The pull bar of a hand shear sits in two lugs on the swinging arm, bored 24.2 mm, each 28 mm long and 313 mm apart between centres; an M8 cone-point screw enters each lug square to the pull. At the outer end it carries a screwed grip with an M12 stud 18 mm long and a 24 mm shoulder, which must seat 389 mm beyond the outer lug's centre. A heavy operator puts 800 N on the grip, 75 mm past that shoulder, and hands and damp air reach the whole bar.

The load acts 389 + 75 - 14 = 450 mm beyond the outer lug's face. On a 24 mm bar that gives 360,000 / 1,357 = 265 MPa. Mild steel S235 would take a set, so the bar is 42CrMo4, chrome plated against hands and damp.

The lugs want a plain round bar, so it is sawn from 24 mm stock and only drilled and tapped. It is 718 mm long, which leaves 2 mm standing out behind the inner lug.

Two dimples, 6 mm across and 3 mm deep, seat the cone points. They keep the bar from sliding or turning even if a screw loosens slightly. They lie on the side of the bar, near the neutral axis of the pull, so they cost little strength. The end is tapped M12 to 22 mm, 4 mm deeper than the stud, so the grip's shoulder seats before the stud bottoms.

CAD program (OpenSCAD, mm):

```openscad
// Handle.

$fn = 96;

HANDLE_D = 24;
HANDLE_L = 718;
LUGS = [16, 329];
DIMPLE_D = 6;  // for the cone points of the handle's screws
DIMPLE_DEEP = 2;
GRIP_STUD = 18;
TAP_DRILL = 10.2;  // for M12
eps = 1;

// A tapped hole down from z = 0, with the tap drill's hole and point under it.
module tapped(d, depth, drill) {
    core = drill / 2;
    drilled = depth + 4;
    rotate_extrude()
        polygon([
            [0, eps], [d / 2, eps], [d / 2, -depth], [core, -depth],
            [core, -drilled], [0, -drilled - 0.6 * core]
        ]);
}

// A 90 degree countersink down from z = 0, with a short pilot hole under it.
module dimple() {
    r = DIMPLE_D / 2;
    pilot = r - DIMPLE_DEEP;
    rotate_extrude()
        polygon([
            [0, eps], [r, eps], [r, 0], [pilot, -DIMPLE_DEEP],
            [pilot, -DIMPLE_DEEP - 1], [0, -DIMPLE_DEEP - 1]
        ]);
}

difference() {
    cylinder(d = HANDLE_D, h = HANDLE_L);
    translate([0, 0, HANDLE_L])
        tapped(12, GRIP_STUD + 4, TAP_DRILL);
    for (z = LUGS)
        translate([HANDLE_D / 2, 0, z])
            rotate([0, 90, 0])
                dimple();
}
```
